Between the copper and the iron of a 48 V motor sits this part, one pushed in from each end of the stator. Both are identical. Datum: the stack's end face and the shaft axis.

- Stack: 96 mm long, within 0.25. Eight poles 11 mm wide; slots between flats 26 and 38 mm from the axis, mouths 3.2 mm, corner radius 0.3.
- Winding: 18 turns of 1.37 mm wire a pole, laid by a 2.6 mm needle through the mouths. End turns rise 7.2 mm above the face and must not slip off.
- A ring board, 1.6 mm thick, rests 9 mm above the face and is centred here. Its eight notches are 3.4 mm wide, 10 mm counter-clockwise from each pole's middle as seen from outside the stack, open outward from 36.9 mm.
- Room above the face: 15 mm high, from 25 mm radius to flats at 39 mm.
- Copper at about 100 °C; flame-rated.
- 10,000 a year.

Eight slots must be lined and the end turns held, in one push. A single moulding in flame-rated, glass-filled PA6 does both, and is stiff enough for winding tension.

The liners are 47.7 mm long, so two parts leave 0.6 mm at mid-stack, more than the stack's length varies. Their walls are just under 0.8 mm and taper by 0.5° inside and out. That frees the long core pins and eases the liners into the slots, with 0.12 mm of play at the face. A slit of at least 3.2 mm runs down each liner for the needle.

Saddles 1.5 mm thick cover the pole ends, with rounded edges for the wire to bend over. Inner and outer fences, 9 mm high, stand above the 7.2 mm end turns. The board rests on both. Eight tapered lugs on the outer one, 3 mm wide and 2.4 mm high, enter the board's notches.

The part in build123d (millimetres):

```python
"""Slot insulator. Eight liners reach down to the middle of the stack; saddles and fences above z = 0 carry the end turns."""

import math
from build123d import *

STACK_L = 96
POLES, POLE_W, SHOE_BACK, YOKE_IN, SLOT_MOUTH = 8, 11, 26, 38, 3.2
LINER_T, LINER_PLAY, LINER_DRAFT, LINER_L = 0.9, 0.12, 0.5, STACK_L / 2 - 0.3
SADDLE_T, FENCE_T, FENCE_H = 1.5, 1.4, 9
LUG_Y = 10
LUG_W = 3
LUG_H = 2.4
LUG_DRAFT = 6


def turned(point, angle):
    """A point or corner turned about the axis."""
    c, s = math.cos(math.radians(angle)), math.sin(math.radians(angle))
    return (point[0] * c - point[1] * s, point[0] * s + point[1] * c, *point[2:])


POLE_ANGLES = [k * 360 / POLES for k in range(POLES)]
HALF_POLE = 180 / POLES
WEDGE = math.tan(math.radians(HALF_POLE))
LUG_X = YOKE_IN - LINER_T + FENCE_T / 2


def shape(corners, z=0):
    """A face through corners with their radii, at height z."""
    with BuildSketch(Plane.XY.offset(z)) as sketch:
        Polygon(*[p[:2] for p in corners], align=None)
        for x, y, r in (p for p in corners if len(p) > 2):
            fillet(sketch.vertices().sort_by_distance((x, y, 0))[0], r)
    return sketch.sketch


def rise(length, draft):
    return length * math.tan(math.radians(draft))


def octagon(apothem, z=0):
    return shape([turned((apothem, apothem * WEDGE), a) for a in POLE_ANGLES], z)


def slot_corners(inset=0):
    """The winding slot between the first two poles."""
    inner, outer, side = SHOE_BACK + inset, YOKE_IN - inset, POLE_W / 2 + inset
    return [(inner, inner * WEDGE), (inner, side), (outer, side), (outer, outer * WEDGE),
            turned((outer, -side), 2 * HALF_POLE), turned((inner, -side), 2 * HALF_POLE)]


def slot_room(angle, below=LINER_L, above=FENCE_H):
    """The room that the insulator leaves for the wire; it narrows toward the middle of the stack."""
    ends = [shape([turned(p, angle) for p in slot_corners(LINER_T - rise(z, LINER_DRAFT))], z) for z in (-below, above)]
    with BuildPart() as room:
        loft(ends, ruled=True)
    return room.part


def slot_mouth(angle, z):
    """The needle's way into a slot, which widens from the stack's face to z."""
    middle = SHOE_BACK / math.cos(math.radians(HALF_POLE))
    ends = [shape([turned((middle + a, b * (SLOT_MOUTH / 2 + rise(abs(h), LINER_DRAFT))), angle + HALF_POLE) for a, b in ((-3, -1), (3, -1), (3, 1), (-3, 1))], h) for h in (0, z)]
    with BuildPart() as mouth:
        loft(ends, ruled=True)
    return mouth.part


inner, outer = SHOE_BACK + LINER_T, YOKE_IN - LINER_T
lean = rise(FENCE_H, LINER_DRAFT)
with BuildPart() as insulator:
    # Fences
    loft([octagon(outer + FENCE_T), octagon(outer + FENCE_T - lean, FENCE_H)], ruled=True)
    loft([octagon(outer), octagon(outer + lean, FENCE_H)], ruled=True, mode=Mode.SUBTRACT)
    loft([octagon(inner), octagon(inner - lean, FENCE_H)], ruled=True)
    loft([octagon(inner - FENCE_T), octagon(inner - FENCE_T + lean, FENCE_H)], ruled=True, mode=Mode.SUBTRACT)
    # Lugs
    with BuildSketch(Plane.XY.offset(FENCE_H)):
        with PolarLocations(0, POLES), Locations((LUG_X, LUG_Y)):
            Rectangle(FENCE_T - 2 * lean, LUG_W)
    extrude(amount=LUG_H, taper=LUG_DRAFT)
    # Saddles
    for angle in POLE_ANGLES:
        with BuildSketch(Plane.YZ.rotated((0, 0, angle)).offset(SHOE_BACK)) as saddle:
            Rectangle(POLE_W + 2 * LINER_T, SADDLE_T, align=(Align.CENTER, Align.MIN))
            fillet(saddle.vertices().group_by(Axis.Y)[-1], SADDLE_T - 0.2)
        extrude(amount=YOKE_IN - SHOE_BACK)
    # Liners
    for angle in POLE_ANGLES:
        loft([shape([turned(p, angle) for p in slot_corners(LINER_PLAY + rise(depth, LINER_DRAFT))], -depth) for depth in (0, LINER_L)], ruled=True)
        add(slot_room(angle, above=0), mode=Mode.SUBTRACT)
        add([slot_mouth(angle, FENCE_H), slot_mouth(angle, -LINER_L)], mode=Mode.SUBTRACT)

result = insulator.part
```
